At the end of each drone arm a housing carries the motor and keeps its speed controller dry. 2,000 are needed a year.

Datum: rotor axis on arm axis; x outward, z up.
- Arm tube: 35 mm outside, ending at x = −48.5; removable, and secured against turning.
- Motor: 88 mm base on z = 12, four M4 threads on a 32 mm circle at 45°, screwed from below. A 40 × 1.5 mm O-ring seals it. Its 15 mm shaft retainer and screw turn below the base, down to z = 7.5. Its 89 mm bell turns from z = 18 up.
- Motor leads: through a 15 mm rubber bush at x = 31.
- Controller: 80 mm disc with a notch of 5 mm radius round each cover screw, z = −16 to −14.4, M3 screws at y = ±35.
- Cover: closes the rim at z = −20, M3 screws at 45° on a 38.5 mm radius.
- Supply leads: from the tube, through a 22 mm bush centred at z = −4.
- Lamp: 10 mm, outer end, z = −5.
- Load: 150 N upward from the motor.

Stress is not the problem: at the tube's end 150 N × 48.5 mm = 7.3 N m bends a 42/35 mm neck at about 2 MPa. What matters is a closed room with many seats, 2,000 times a year, so A380 is die-cast.

The body is a cup open downward, 90 mm across, with 2° of draft, walls of 2 to 3.4 mm and a 3 mm roof. It parts at the height of the arm's axis, and one slide forms the tube's seat.

The neck grips the tube over 49.5 mm. It is slit below and closed by two M4 screws in cast ears, and an M3 clocking screw from the side stops rotation. Inside the neck a wall with a 22 mm window takes the lead bush.

Bosses merge into the side wall: four for the cover, and two shorter ones that hold the controller at its height. Bores, threads, the slit and the lamp's flat seat are machined after casting.

The model, in CadQuery:

```python
"""Pod housing."""

import math
import cadquery as cq

WHEELBASE = 1393
ROTOR_R = WHEELBASE / 2
PITCH = {3: 0.5, 4: 0.7, 5: 0.8, 6: 1, 8: 1.25}  # ISO 261 coarse threads
CLEAR = {3: 3.4, 4: 4.5, 5: 5.5}  # ISO 273 clearance holes
EDGE = 0.5  # lead-in chamfers
DRAFT = 1
SLIT, SLIT_SAW_D = 1.5, 40
POD_THREAD = 8
LUG_W = 13
SPOT_D = 7.5
OUTER_D = 35
OUTER_L = 293
HINGE_R = 323
NECK_OUT_D = 42
TONGUE_SEAT = 32
LUG_DROP, PINCH_DROP, SAW_DROP = 28.5, 23.5, 35
POD_D, POD_TOP, POD_RIM, POD_WALL, POD_ROOF, CAST_DRAFT = 90, 12, -20, 2.5, 3, 2
POD_MOUTH_X, POD_SEAT_X, POD_NECK_END = -98, HINGE_R + TONGUE_SEAT + OUTER_L - ROTOR_R, -46
POD_PINCH_X, POD_SAW_X, POD_PIN_X, POD_EAR_W = (-92, -78), -74, -62, 10.4
POD_WINDOW_D, POD_WINDOW_Z = 22, -4
POD_BOSS_R, POD_BOSS_D, POD_CENTRE_HOLE, MOTOR_PCD = 38.5, 7, 20, 32
PHASE_R = 31
PHASE_HOLE_D = 14
COVER_BOSS_D = 7.6
ESC_Z = -16
ESC_T = 1.6
TIP_LAMP_D = 10
TIP_LAMP_SPOT_D = 16
TIP_LAMP_X = POD_D / 2 - 1
TIP_LAMP_Z = -5
UP = (0, 0, 1)

CAST_SLOPE = math.tan(math.radians(CAST_DRAFT))
POD_CEILING = POD_TOP - POD_ROOF
# radius, start angle, span, count
COVER_SCREWS = (POD_BOSS_R, 45, 360, 4)
ESC_SCREWS = (POD_BOSS_R - 3.5, 90, 360, 2)
MOTOR_SCREWS = (MOTOR_PCD / 2, 45, 360, 4)


def cone(at, along, d, length, draft):
    """A round piece that narrows from d along its length."""
    end_r = d / 2 - length * math.tan(math.radians(draft))
    return cq.Workplane(obj=cq.Solid.makeCone(d / 2, end_r, length, cq.Vector(*at), cq.Vector(*along)))


def ring_of_rods(ring, z, d, length):
    return cq.Workplane("XY", origin=(0, 0, z)).polarArray(*ring).circle(d / 2).extrude(length)


def pilot_depth(d, depth):
    return depth + 3 * PITCH[d]


def pod_body():
    """The housing's outside; it parts at the height of the arm's axis."""
    body = cq.Workplane("YZ", origin=(POD_MOUTH_X, 0, 0)).circle(NECK_OUT_D / 2).extrude(-POD_MOUTH_X)
    step = [
        (POD_NECK_END, POD_TOP),
        (POD_NECK_END - NECK_OUT_D * CAST_SLOPE, POD_TOP + NECK_OUT_D),
        (1, POD_TOP + NECK_OUT_D),
        (1, POD_TOP),
    ]
    for points in (step, [(x, POD_TOP + POD_RIM - z) for x, z in step]):
        body = body.cut(cq.Workplane("XZ").polyline(points).close().extrude(POD_D, both=True))
    drum = (
        cq.Workplane("XZ")
        .polyline([
            (0, POD_RIM),
            (POD_D / 2 + POD_RIM * CAST_SLOPE, POD_RIM),
            (POD_D / 2, 0),
            (POD_D / 2 - POD_TOP * CAST_SLOPE, POD_TOP),
            (0, POD_TOP),
        ])
        .close()
        .revolve(360, (0, 0, 0), (0, 1, 0))
    )
    ears = (
        cq.Sketch()
        .push([(x, 0) for x in POD_PINCH_X])
        .rect(POD_EAR_W, LUG_W + 2.4)
        .reset()
        .vertices()
        .fillet(2)
    )
    return body.union(drum).union(cq.Workplane("XY").placeSketch(ears).extrude(-LUG_DROP, taper=CAST_DRAFT))


def pod_room():
    room_d = POD_D + 2 * POD_RIM * CAST_SLOPE - 2 * POD_WALL + 1
    room = cone((0, 0, POD_RIM), UP, room_d, POD_CEILING - POD_RIM, CAST_DRAFT).edges(">Z").fillet(1.5)
    for (radius, *spread), z, d in (
        (COVER_SCREWS, POD_RIM, COVER_BOSS_D),
        (ESC_SCREWS, ESC_Z + ESC_T, POD_BOSS_D - 1),
    ):
        bosses = (
            cq.Workplane("XY", origin=(0, 0, z))
            .polarArray(1.2 * radius, *spread)
            .slot2D(0.4 * radius + d, d)
            .extrude(POD_TOP - z, taper=-DRAFT)
        )
        room = room.cut(bosses)
    return (
        room
        .union(cone((0, 0, POD_CEILING), UP, POD_CENTRE_HOLE, POD_ROOF, 2 * CAST_DRAFT))
        .union(cone((PHASE_R, 0, POD_CEILING), UP, PHASE_HOLE_D + 1, POD_ROOF, 2 * CAST_DRAFT))
    )


def pod_window():
    return cone((POD_SEAT_X - 1, 0, POD_WINDOW_Z), (1, 0, 0), POD_WINDOW_D, 14, 2 * CAST_DRAFT)


part = pod_body().cut(pod_room())

# The arm's seat, with its lead-in, and the window into the room
part = (
    part
    .cut(cq.Workplane("YZ", origin=(POD_SEAT_X, 0, 0)).circle(OUTER_D / 2).extrude(-POD_D))
    .cut(cone((POD_MOUTH_X, 0, 0), (1, 0, 0), OUTER_D + 2 * EDGE, 2 * EDGE, 45))
    .cut(pod_window())
)

# The sweep of the slitting saw
saw_start = 2 * POD_MOUTH_X
part = part.cut(
    cq.Workplane("XZ")
    .center((saw_start + POD_SAW_X) / 2, -SAW_DROP)
    .slot2D(POD_SAW_X - saw_start + SLIT_SAW_D, SLIT_SAW_D)
    .extrude(SLIT / 2, both=True)
)

# Across each lug, from +y: a spot face, clearance as far as the slit, and thread beyond it
for x in POD_PINCH_X:
    part = (
        part
        .cut(cq.Workplane("XZ", origin=(x, LUG_W / 2, -PINCH_DROP)).circle(SPOT_D / 2).extrude(-30))
        .cut(cq.Workplane("XZ", origin=(x, 0, -PINCH_DROP)).circle(CLEAR[4] / 2).extrude(-LUG_W))
        .cut(cq.Workplane("XZ", origin=(x, 0, -PINCH_DROP)).circle(4 / 2).extrude(LUG_W))
    )
part = part.cut(cq.Workplane("XZ", origin=(POD_PIN_X, 0, 0)).circle(3 / 2).extrude(-NECK_OUT_D))

# Blind threads, with their core holes three pitches deeper
for ring, z in ((COVER_SCREWS, POD_RIM), (ESC_SCREWS, ESC_Z + ESC_T)):
    part = part.cut(ring_of_rods(ring, z, 3, POD_THREAD))
    part = part.cut(ring_of_rods(ring, z, round(3 - PITCH[3], 1), pilot_depth(3, POD_THREAD)))
part = part.cut(ring_of_rods(MOTOR_SCREWS, 0, CLEAR[4], POD_TOP))

# The tip lamp
part = (
    part
    .cut(cq.Workplane("YZ", origin=(POD_D / 2 - 8, 0, TIP_LAMP_Z)).circle(TIP_LAMP_D / 2).extrude(10))
    .cut(cq.Workplane("YZ", origin=(TIP_LAMP_X, 0, TIP_LAMP_Z)).circle(TIP_LAMP_SPOT_D / 2).extrude(2))
)

result = part
```
